One junction joins the high-pressure side of a rover's air supply. Datum: the middle of its foot, on a flat shelf; x to the left, y to the rear, mm.
- Always connected together: compressor, tank, regulator, bleed valve, relief valve, gauge and pressure switch.
- The last three have G1/8 stems, 6 long, and stand upright for reading. They are 16, 25 and 19 across.
- The others use M5 fittings with 4 mm threads. Hoses from compressor and tank arrive from the front.
- The regulator's inlet faces the junction from x 79, 7 above the shelf, and is joined by a short straight hose.
- The bleed valve is on the far side from the regulator.
- M3 screws come up through the shelf at x ±13, y 8.
- 0.6 MPa in use, 0.7 at relief. One a year.

Seven connections on separate tees would mean many joints to leak, so one drilled block takes them all. It is milled from 6061 flat bar, 72 × 25 × 20 mm.

Three G1/8 ports stand in a row on top, 26 mm apart. That leaves 4 mm between the gauge and the pressure switch. A gallery 7 mm above the foot, level with the regulator's inlet, links everything. It is drilled 4.2 mm from both ends, and each half stops inside the middle port, which joins them. No cross-hole has to be plugged.

Two M5 ports from the front, at x ±13, run 13.5 mm deep into the gallery. The M3 foot threads lie behind it and stay about 4 mm clear.

Pressure hardly matters: at 0.7 MPa the thinnest wall, 3.4 mm under a G1/8 port, sees about 1 MPa.

CAD program (FreeCAD, mm):

```python
"""Air block."""

from math import radians, tan
import FreeCAD as App
import Part
from FreeCAD import Vector

SIDES = (-1, 1)  # right, left
DOWN = Vector(0, 0, -1)
UP = Vector(0, 0, 1)
AHEAD = Vector(0, -1, 0)
PORT = Vector(1, 0, 0)
PITCH = {2: 0.4, 3: 0.5, 4: 0.7, 5: 0.8, 8: 1.25}
G18 = 9.73
AIR_BLOCK = (72, 25, 20)
AIR_PORT_PITCH = 26
AIR_PORT_Z = 7
GALLERY_L, CROSS_L, PORT_DRILL, PORT_DEEP, PORT_THREAD, M5_THREAD, FOOT_HOLE = 32.3, 13.5, 8.8, 14, 8, 6, (8, 10)
AIR_BLOCK_FEET, AIR_FRONT_PORTS = [(-13, 8), (13, 8)], (-13, 13)


def blind_thread(point, way, d, thread, depth, drill=None):
    """A tapped hole from point into the face that looks along way, with the drill's point."""
    r = (drill or d - PITCH[d]) / 2
    inward = way * -1
    tapped = Part.makeCylinder(d / 2, thread, point, inward)
    drilled = Part.makeCylinder(r, depth - thread, point + inward * thread, inward)
    tip = Part.makeCone(r, 0, r / tan(radians(59)), point + inward * depth, inward)
    return tapped.multiFuse([drilled, tip])


length, width, height = AIR_BLOCK
block = Part.makeBox(length, width, height, Vector(-length / 2, -width / 2, 0))
for s in SIDES:
    block = block.cut(blind_thread(Vector(s * length / 2, 0, AIR_PORT_Z), PORT * s, 5, M5_THREAD, GALLERY_L))
for x in AIR_FRONT_PORTS:
    block = block.cut(blind_thread(Vector(x, -width / 2, AIR_PORT_Z), AHEAD, 5, M5_THREAD, CROSS_L))
for i in (-1, 0, 1):
    block = block.cut(blind_thread(Vector(i * AIR_PORT_PITCH, 0, height), UP, G18, PORT_THREAD, PORT_DEEP, PORT_DRILL))
for x, y in AIR_BLOCK_FEET:
    block = block.cut(blind_thread(Vector(x, y, 0), DOWN, 3, *FOOT_HOLE))

result = block.removeSplitter()
Part.show(result)
```
